Needed 3,000 times a year, this housing closes the back of a handheld test instrument. Origin: plan centre, z from the screen-side resting plane. It meets the lower shell at z = 45.5 (280 x 178 mm), over 8 mm pegs with M3 threads at (±81, ±75), tops at z = 53.5. At -y the lower shell's port wall, 220.5 mm wide and centred, stands up past this seam to z = 69, between y = -89.5 and -84.2; the housing must leave it room. A module with a 114 mm wide face plate slides out at -x, up to z = 76.6; its bay screws on at z = 75.2, x = -110, 0 and 100, y = ±51. Two 60 mm fans (holes 50 apart) blow inward at x = ±33; their air must pass through the lower shell before leaving at +x. A 3.5 mm wire stand pivots at y = -53, z = 81, with legs at x = ±77; it opens 86° and carries 35 N, 134 mm out. An 8.5 x 110 mm stylus parks at y = -81.5, z = 84.6. A 12.2 mm inlet faces -y at x = -102, z = 81.5. The module locks to a keeper, a plate 123 mm wide that stands at x = -129.5 to -126.5 and needs a groove for its top at z = 91.5. Into the roof snap the stand's catch at (0, 66.5), two feet with 8 mm square necks at (±60.5, -65), and 3.5 mm studs: the stylus tether's at (114, -55), the corner bumpers' at (±117.5, ±80.5) and (±131.5, ±66.5). A wiring harness crosses x = 122 at y = -29, z = 60.

So many seats on one cover call for a moulding: PC-ABS, 2.5 mm walls, with one slide for the stylus wall and another for the outlets.

The four screws stand in deep wells that reach down to the pegs. Only 2.5 mm of floor lies under each head, so M3 x 10 screws do instead of ones nearly 40 mm longer.

The stand's legs swing in pockets, each with a sloping wall as its stop. 35 N at 134 mm is 4.7 Nm; on a crank 17 mm long, that is about 135 N on each wall. The wire rests on each pocket's floor, and its ends reach under arches that are shut above, so the legs cannot drop out.

Each fan has a round grille, a shroud and four bosses. A bulkhead at x = 122 blocks the direct way to the seventeen outlet slots and sends the air down first. Its notch for the harness, 8 mm wide and 18 mm high, is far larger than the wires and lets some air straight through; foam must be packed round them to shut it. The module's mouth is open up to z = 88, which leaves room for fingers above the face plate.

CAD program (FreeCAD, mm):

```python
"""Rear housing."""

from math import atan2, cos, degrees, radians, sin, tan
import FreeCAD as App
import Part
from FreeCAD import Vector

WIDTH, DEPTH, CORNER, WALL, DRAFT = 281, 179, 13, 2.5, 1
SEAM_1 = 18
SEAM_2 = 45.5
TONGUE = 69
BACK = 94.5
ROOF = BACK - WALL
FRONT = -DEPTH / 2
SIDES, QUADRANTS = (1, -1), [(1, 1), (-1, 1), (-1, -1), (1, -1)]
CORNER_X, CORNER_Y = WIDTH / 2 - CORNER, DEPTH / 2 - CORNER
BOSS = 6
PILOT = 2.4
CLEAR = 3.4
KEY_AT = -13.5
KEY_SIZE = 2.6
STUD = 3.5
REAR_STUDS = [(-10, 4), (4, -10)]
PORT_X = 110
SHEET = 1.2
HARNESS_Y = -29
BULKHEAD_X, HARNESS_NOTCH = 122, (8, 18)
FIELD_X, FIELD_Y, RIM_Z, RIM_H = 108.5, -86.5, TONGUE + 0.6, 2.7
CARRIER_SCREWS, PEG_TOP = [(81 * i, 75 * j) for i, j in QUADRANTS], 53.5
INLET_X, INLET_Z, SEAT_H, SEAT_SPLIT, SEAT_END, ANCHOR_X = -102, 81.5, 16.5, -80.5, -66.5, -74.5
INLET_HOLE = 12.6
INLET_SCREWS = [(INLET_X + 4.5 * s, -63.5) for s in SIDES]
RECESS = (115, 15.4)
RECESS_Y = -75.5
STYLUS_Z = 84.6
HOLDER_X = 28.5
HOLDER_W = 6
HOLDER_H = 16.6
HOLDERS = [(HOLDER_X * s, STYLUS_Z) for s in SIDES]
FOOT_X = 60.5
FOOT_Y = -65
FOOT_NECK = 8
FAN_X, FAN, FAN_T, FAN_PITCH, FAN_Z = 33, 60, 10, 50, 76.5
FAN_SCREWS = [(FAN_X * s + FAN_PITCH / 2 * i, FAN_PITCH / 2 * j) for s in SIDES for i, j in QUADRANTS]
STAND_WIRE = 3.5
STAND_OPEN = 86
BAR_Y = 78
KNEE_Y, KNEE_Z, PIVOT_Y, PIVOT_Z, PIVOT_BORE, POCKET_END = -40, 92.5, -53, 81, 3.8, -6  # the legs are cranked down into the housing
LEG_POCKET_X, EYE_L = (67.5, 82.2), 4  # room to squeeze the legs in, and the eyes outside it
CRANK_ANGLE = degrees(atan2(KNEE_Z - PIVOT_Z, KNEE_Y - PIVOT_Y))
CATCH_LEAN = 50
CATCH_ARM = 15
CATCH_SLOT = (16.4, 4.4)
CATCH_WAY = Vector(0, -sin(radians(CATCH_LEAN)), -cos(radians(CATCH_LEAN)))
CATCH_KNEE = CATCH_WAY * CATCH_ARM
TETHER_HOLE = (114, -55)
BAY_Z = 47.3
BAY_HALF = 42.3
BRIM_Z = 74
BRIM_Y = 57.5
BAY_SCREWS = [(x, 51 * s) for x in (-110, 0, 100) for s in SIDES]
MOUTH_X = -129.5
MOUTH_TOP = 88
KEEPER_W = 123
KEEPER_T = 3
MODULE_Z = BAY_Z + SHEET
CASE = (200, 84, 23)
LID_T = 1
CASE_X = MOUTH_X + CASE[0] / 2
CASE_TOP = MODULE_Z + CASE[2]


def level(z):
    return App.Placement(Vector(0, 0, z), App.Rotation())


def upright(y):
    """A plane across the product at y; its normal points out of the port wall."""
    return App.Placement(Vector(0, y, 0), App.Rotation(Vector(1, 0, 0), 90))


def corners(spots):
    """Places given about a corner's centre, at all four corners."""
    return [(i * (CORNER_X + x), j * (CORNER_Y + y)) for i, j in QUADRANTS for x, y in spots]


def block(x, y, height, lean_x, lean_y):
    """A block of half sizes x and y whose sides lean in towards its top."""
    wedge = Part.makeWedge(-x, 0, -y, lean_y - y, lean_x - x, x, height, y, y - lean_y, x - lean_x)
    return wedge.rotated(Vector(0, 0, 0), Vector(1, 0, 0), 90)


def post(r, height, lean, angle=360):
    """A round post, or a sector of one, that narrows by lean."""
    if lean:
        return Part.makeCone(r, r - lean, height, Vector(0, 0, 0), Vector(0, 0, 1), angle)
    return Part.makeCylinder(r, height, Vector(0, 0, 0), Vector(0, 0, 1), angle)


def pad(plane, spots, size, depth, r=0, draft=DRAFT):
    """Rectangles, or circles of one diameter, extruded from a plane with draft."""
    height = abs(depth)
    lean = height * tan(radians(draft))
    if not isinstance(size, tuple):
        part = post(size / 2, height, lean)
    else:
        x, y = size[0] / 2, size[1] / 2
        if r:
            rounds = [
                post(r, height, lean, 90)
                .rotated(Vector(0, 0, 0), Vector(0, 0, 1), 90 * n)
                .translated(Vector(i * (x - r), j * (y - r), 0))
                for n, (i, j) in enumerate(QUADRANTS)
            ]
            part = block(x, y - r, height, lean, 0).multiFuse([block(x - r, y, height, 0, lean)] + rounds)
            part = part.removeSplitter().Solids[0]
        else:
            part = block(x, y, height, lean, lean)
    if depth < 0:
        part = part.rotated(Vector(0, 0, 0), Vector(1, 0, 0), 180)
    pads = Part.makeCompound([part.translated(Vector(u, v, 0)) for u, v in spots])
    pads.Placement = plane
    return pads


def pocket(plane, spots, size, depth, r=0, draft=0):
    """A pad to cut with, straight unless a draft is given."""
    return pad(plane, spots, size, depth, r, draft)


def hull(z0, z1, inset=0, radius=0):
    """The drafted outer form that the lower shell and the rear housing share."""
    inset += (z0 - SEAM_1) * tan(radians(DRAFT))
    part = pad(level(z0), [(0, 0)], (WIDTH - 2 * inset, DEPTH - 2 * inset), z1 - z0, CORNER - inset).Solids[0]
    if radius:
        top = max(part.Faces, key=lambda face: face.CenterOfMass.z)
        part = part.makeFillet(radius, top.Edges)
    return part


def key_ribs(z):
    """Ribs on a shell's corners."""
    out = CORNER - (z - SEAM_1) * tan(radians(DRAFT)) - 0.3
    return pad(level(z), corners([(KEY_AT, out), (out, KEY_AT)]), (KEY_SIZE, KEY_SIZE), SEAM_2 - SEAM_1)


def seat_outline(inset):
    """The seat of the inlet's dust cap: round at the inlet, bowed at its tail."""
    r = SEAT_H / 2 - inset
    tail = SEAT_END - inset
    a = Vector(INLET_X, FIELD_Y, INLET_Z + r)
    b = Vector(INLET_X, FIELD_Y, INLET_Z - r)
    c = Vector(tail - 2.5, FIELD_Y, INLET_Z - r)
    d = Vector(tail - 2.5, FIELD_Y, INLET_Z + r)
    return Part.Face(Part.Wire([
        Part.Arc(a, Vector(INLET_X - r, FIELD_Y, INLET_Z), b).toShape(),
        Part.makeLine(b, c),
        Part.Arc(c, Vector(tail, FIELD_Y, INLET_Z), d).toShape(),
        Part.makeLine(d, a),
    ]))


def stand_pockets(grow=0):
    """The pockets in which the stand's legs swing, each with a sloping stop wall."""
    floor, lean = PIVOT_Z - PIVOT_BORE / 2, radians(CRANK_ANGLE + STAND_OPEN)
    stop = [(PIVOT_Y + ((z - PIVOT_Z) * cos(lean) - STAND_WIRE / 2) / sin(lean), z) for z in (floor, BACK)]
    points = [*stop[::-1], (PIVOT_Y + 1.7, floor), (KNEE_Y + 1, KNEE_Z - 3), (POCKET_END - 0.2, KNEE_Z - 3), (POCKET_END, BACK)]
    profile = Part.Face(Part.makePolygon([Vector(-WIDTH / 2, y, z) for y, z in points + points[:1]]))
    if grow:
        profile = profile.makeOffset2D(grow, join=2)
    swing = profile.extrude(Vector(WIDTH, 0, 0))
    spots = [(sum(LEG_POCKET_X) / 2 * s, 0) for s in SIDES]
    legs = pad(level(BACK), spots, (LEG_POCKET_X[1] - LEG_POCKET_X[0] + 2 * grow, DEPTH), -20)
    return Part.makeCompound([swing.common(leg) for leg in legs.Solids])


fans = [(FAN_X * s, 0) for s in SIDES]
housing = hull(SEAM_2, BACK).cut(hull(SEAM_2, ROOF, WALL, WALL / 2))

# Sunken field over the port wall, with its rim
housing = (
    housing
    .fuse(pad(level(ROOF), [(0, FIELD_Y + 1)], (2 * PORT_X + 1, 3.4), TONGUE - ROOF))
    .cut(pocket(level(SEAM_2), [(0, FRONT)], (2 * PORT_X + 1.2, 20), RIM_Z - SEAM_2, draft=DRAFT))
    .cut(pocket(upright(FIELD_Y), [(0, RIM_Z + RIM_H + 15)], (2 * FIELD_X, 30), 3))
    .fuse(pad(upright(FIELD_Y), [(0, RIM_Z + RIM_H / 2)], (2 * PORT_X, RIM_H), FIELD_Y - FRONT, draft=0))
    .removeSplitter()
)

# Inlet, and the seat of its cap
housing = (
    housing
    .fuse(seat_outline(0).extrude(Vector(0, -2.2, 0)))
    .cut(seat_outline(1.3).extrude(Vector(0, -2.2, 0)))
    .fuse(pad(upright(FIELD_Y), [(SEAT_SPLIT, INLET_Z)], (1.3, SEAT_H - 1), 2.2, draft=0))
    .fuse(pad(upright(FIELD_Y), [(ANCHOR_X, INLET_Z)], (7, 11.8), 1, 1.2, 0))
    .cut(pocket(upright(FIELD_Y + 0.6), [(ANCHOR_X, INLET_Z)], (5, 9.8), 1.6, 0.6))
    .cut(pocket(upright(FIELD_Y), [(INLET_X, INLET_Z)], INLET_HOLE, -2.8))
    .fuse(pad(level(ROOF), INLET_SCREWS, BOSS, -8))
    .cut(pocket(level(ROOF - 8), INLET_SCREWS, PILOT, 8.4, draft=0.6))
    .removeSplitter()
)

# Stylus recess, with a finger scoop and the holders' seats
housing = (
    housing
    .fuse(pad(level(ROOF), [(0, RECESS_Y - 3.5)], (RECESS[0] + 4.4, 11.6), STYLUS_Z - HOLDER_H / 2 - 1.6 - ROOF, 1))
    .cut(pocket(upright(FIELD_Y), [(0, STYLUS_Z)], RECESS, FIELD_Y - RECESS_Y, 3, DRAFT))
    .cut(pocket(upright(FIELD_Y), HOLDERS, (HOLDER_W + 0.6, HOLDER_H + 0.2), FIELD_Y - RECESS_Y, draft=DRAFT))
    .cut(pocket(upright(RECESS_Y), HOLDERS, STUD, -2.6))
    .cut(pocket(level(ROOF), [(0, RECESS_Y - 29.5)], 56, WALL))
    .removeSplitter()
)

# Screw wells, notched out to the edges
housing = (
    housing
    .fuse(pad(level(ROOF), [(x, 82.8 * s) for s in SIDES for x, _ in CARRIER_SCREWS[:2]], (10, 6), -3.6))
    .fuse(pad(level(ROOF), CARRIER_SCREWS, 13, PEG_TOP - 2 - ROOF))
    .cut(pocket(level(BACK), CARRIER_SCREWS, 8.4, PEG_TOP + WALL - BACK, draft=DRAFT))
    .cut(pocket(level(PEG_TOP), CARRIER_SCREWS, 8.3, -2, draft=-10))
    .cut(pocket(level(PEG_TOP), CARRIER_SCREWS, CLEAR, WALL))
    .cut(pocket(level(BACK), [(x, 1.12 * y) for x, y in CARRIER_SCREWS], (6.4, 14), -4, draft=5))
    .removeSplitter()
)

# The slot that the stand's catch snaps through, and holes for feet, bumpers and tether
housing = (
    housing
    .cut(pocket(level(ROOF), [(0, BAR_Y + CATCH_KNEE.y)], CATCH_SLOT, WALL))
    .cut(pocket(level(ROOF), [(FOOT_X * s, FOOT_Y) for s in SIDES], (FOOT_NECK, FOOT_NECK), WALL, 1))
    .cut(pocket(level(ROOF), corners(REAR_STUDS) + [TETHER_HOLE], STUD, WALL))
    .fuse(key_ribs(SEAM_2))
    .removeSplitter()
)

# Round grilles, with a shroud and four bosses for each fan
rings = [
    pocket(level(ROOF), fans, 2 * r, WALL).cut(pocket(level(ROOF), fans, 2 * (r - 3), WALL))
    for r in (28, 23, 18, 13)
]
grille = (
    Part.makeCompound([solid for ring in rings for solid in ring.Solids])
    .cut(pocket(level(ROOF), fans, (FAN, 2.5), WALL))
    .cut(pocket(level(ROOF), fans, (2.5, FAN), WALL))
)
housing = (
    housing
    .fuse(pad(level(ROOF), fans, FAN + 1, FAN_Z + FAN_T - ROOF))
    .cut(pocket(level(ROOF), fans, FAN - 2.4, FAN_Z + FAN_T - ROOF, draft=-DRAFT))
    .cut(grille)
    .fuse(pad(level(ROOF), FAN_SCREWS, BOSS, FAN_Z + FAN_T - ROOF))
    .cut(pocket(level(FAN_Z + FAN_T), FAN_SCREWS, PILOT, 6.6, draft=0.6))
    .removeSplitter()
)

# Module bay: mouth with its cheeks, bosses, ramped ribs over the module, the bulkhead, and air outlets
keeper = [(MOUTH_X + KEEPER_T / 2, 0)]
ramp = (
    Part.Face(Part.makePolygon([Vector(x, 0, z) for x, z in [(0, 0), (15, 0), (0, 5.5), (0, 0)]]))
    .extrude(Vector(0, -2 * BAY_HALF, 0))
    .translated(Vector(CASE_X - 83, BAY_HALF, CASE_TOP + LID_T))
)
outlets = App.Placement(Vector(WIDTH / 2, 0, 0), App.Rotation(Vector(1, 1, 1), 120))
housing = (
    housing
    .cut(pocket(level(SEAM_2), [(-WIDTH / 2, 0)], (10, 2 * BRIM_Y + 1.8), MOUTH_TOP - SEAM_2, draft=DRAFT))
    .fuse(pad(level(ROOF), keeper, (KEEPER_T + 4, KEEPER_W + 4), -2.5))
    .cut(pocket(level(ROOF), keeper, (KEEPER_T + 0.3, KEEPER_W + 0.6), -2.5))
    .fuse(pad(level(ROOF), [(MOUTH_X - 4.7, (BRIM_Y + 2.5) * s) for s in SIDES], (8, 2.4), SEAM_2 + 2 - ROOF, draft=0.6))
    .fuse(pad(level(ROOF), BAY_SCREWS, BOSS + 0.4, BRIM_Z + SHEET - ROOF))
    .cut(pocket(level(BRIM_Z + SHEET), BAY_SCREWS, PILOT, 16, draft=0.6))
    .fuse(pad(level(ROOF), [(CASE_X + 4, 33.5 * s) for s in SIDES], (172, 1.8), CASE_TOP + LID_T + 0.6 - ROOF, draft=0.6))
    .cut(ramp)
    .fuse(pad(level(ROOF + 0.5), [(BULKHEAD_X, 0)], (2, DEPTH - 4), SEAM_2 - 0.2 - ROOF, draft=0.6))
    .cut(pocket(level(SEAM_2), [(BULKHEAD_X, HARNESS_Y)], (4, HARNESS_NOTCH[0]), HARNESS_NOTCH[1], draft=DRAFT))
    .cut(pocket(outlets, [(6 * i, 72) for i in range(-8, 9)], (3, 28), -5, 1.4))
    .removeSplitter()
)

# Stand pockets; each end of the wire lies on its pocket's floor, in an arch that is shut above it
eyes = [((LEG_POCKET_X[1] + EYE_L / 2 - 0.2) * s, PIVOT_Y) for s in SIDES]
housing = (
    housing
    .fuse(stand_pockets(2))
    .fuse(pad(level(ROOF), eyes, (EYE_L, PIVOT_BORE + 4), PIVOT_Z - PIVOT_BORE / 2 - ROOF))
    .cut(stand_pockets())
)
left, right = Vector(0, -PIVOT_BORE / 2, 0), Vector(0, PIVOT_BORE / 2, 0)
outline = Part.Face(Part.Wire([
    Part.Arc(left, Vector(0, 0, PIVOT_BORE / 2), right).toShape(),
    *Part.makePolygon([
        right,
        Vector(0, PIVOT_BORE / 2 + 0.2, -6),
        Vector(0, -PIVOT_BORE / 2 - 0.2, -6),
        left,
    ]).Edges,
]))
for s in SIDES:
    arch = (
        outline
        .translated(Vector((LEG_POCKET_X[1] - 0.4) * s, PIVOT_Y, PIVOT_Z))
        .extrude(Vector((EYE_L + 1) * s, 0, 0))
    )
    housing = housing.cut(arch)

result = housing.removeSplitter()
Part.show(result)
```
